Wanted: a plain bearing for the hinge of a robot's wheel arm, 800 a year, four in each robot.

The aluminium arm is 30 mm wide with a 14.00 mm through bore. One bearing enters from each side. A 9.97 mm stainless pin runs through both. The arm swings between two bracket eyes whose inner faces are 33.2 mm apart. The bearings must also keep the arm off those faces, with about 0.2 mm of total side play.

The motion is slow, about 6 degrees each way. Because the wheel sits outboard, one bearing can see 1,200 N across the pin. The place is low under the robot, above mopped floors, and nobody will grease it often.

Slow rocking under load, with little grease and some water, suits phosphor bronze on a stainless pin. The bush is turned, reamed and parted off in one chucking, so bore and outside run true to each other.

The body is 14.04 mm across, a 0.04 mm press in the arm's bore, and its end tapers to 13.4 mm to start straight. It is 12 mm long, so two bushes leave 6 mm between them in the 30 mm arm. The bore is 10.04 mm; pressing closes it slightly, and the 0.07 mm of play allows for that.

An 18 mm flange, 1.5 mm thick, takes the side load. Two flanges make the arm 33.0 mm wide between eyes 33.2 apart.

With the flange the bore is 13.5 mm long: 1,200/(10 × 13.5) = 9 MPa, modest for bronze.

CAD program (OpenSCAD, mm):

```openscad
// Pivot bush.

$fn = 96;

PIN_D = 10;
BUSH_D = 14;
BUSH_FLANGE = 1.5;
BUSH_BORE = PIN_D + 0.04;

PIVOT_BUSH = [
    [BUSH_BORE / 2, -12],
    [BUSH_D / 2 - 0.3, -12],
    [BUSH_D / 2 + 0.02, -11],
    [BUSH_D / 2 + 0.02, 0],
    [9, 0],
    [9, BUSH_FLANGE],
    [BUSH_BORE / 2, BUSH_FLANGE]
];

// A profile of (radius, z) revolved about Z.
module turned(profile) {
    rotate_extrude() polygon(profile);
}

turned(PIVOT_BUSH);
```
